- Connects a rubber hose to the edge of a stainless water plate. The joint at the plate is permanent and must never leak.
- Datum: the plate's edge face, on the axis of the hole; distances run outward.
- Plate: a plain hole 12 across and 8 deep, opening into the water space.
- Foam tape 3 thick covers the edge, with a 15 mm hole for this part. The hole must be filled, or moist air reaches the cold metal.
- A sheet-metal wall stands from 3.3 to 4.5, with a slot 23.4 high round the axis. The hose must stay outside it.
- Hose: 12 bore, 18 outside, its end at 8. A spring clip grips it from 13 to 20. The hose starts to bend at 30.
- Flow 6 L/min of water or 20% glycol, 10 to 60 °C, up to 1.5 bar. No copper or aluminium may touch it.
- Two per machine, 3,000 a year.

I turn the stub from stainless steel 304 bar: every surface is round about one axis, and the steel suits both the water and brazing into a stainless plate.

The nose is 11.92 across, which leaves 0.04 all round in the 12 mm hole for the braze to creep into. It is 7 long and so ends 1 short of the water space. A chamfer leads it in.

The 15 mm collar stops the nose at its depth and fills the hole in the foam tape. It is 6 long, so a hose pushed right home still ends outside the sheet-metal wall.

The tail is 12 across, the bore of the hose, from 6 to 22, where the clip sits. Beyond it a 13 mm bead keeps the hose from sliding off; at 1.5 bar the water pushes with only 0.15 x 113 = 17 N. The tip narrows to 11 for fitting and ends at 28, before the bend.

Through the 9 mm bore, 6 L/min runs at 100,000 / 63.6 = 1,570 mm/s, or 1.6 m/s.

The part in CadQuery (millimetres):

```python
"""Stub."""

import cadquery as cq

HOSE_ID = 12
BORE = 9
BEAD = 13
BARB_L = 22
STUB_SEAT = 7
STUB_COLLAR = 6
STUB_COLLAR_D = 15


def barb(root):
    """Radius and z along a beaded tail for 12 mm hose, from its tip down to its root."""
    tip = root + BARB_L
    return [(5.5, tip), (BEAD / 2, tip - 3), (BEAD / 2, tip - 4.5), (HOSE_ID / 2, tip - 6), (HOSE_ID / 2, root)]


STUB_TAIL = barb(STUB_COLLAR) + [(STUB_COLLAR_D / 2, STUB_COLLAR), (STUB_COLLAR_D / 2, 0)]
STUB_NOSE = [(5.5, -STUB_SEAT), (5.96, 0.5 - STUB_SEAT), (5.96, 0)]  # 0.04 of gap for the braze

stub = (
    cq.Workplane("XZ")
    .polyline([(BORE / 2, -STUB_SEAT), *STUB_NOSE, *STUB_TAIL[::-1], (BORE / 2, STUB_COLLAR + BARB_L)])
    .close()
    .revolve(360, (0, 0, 0), (0, 1, 0))
)

result = stub
```
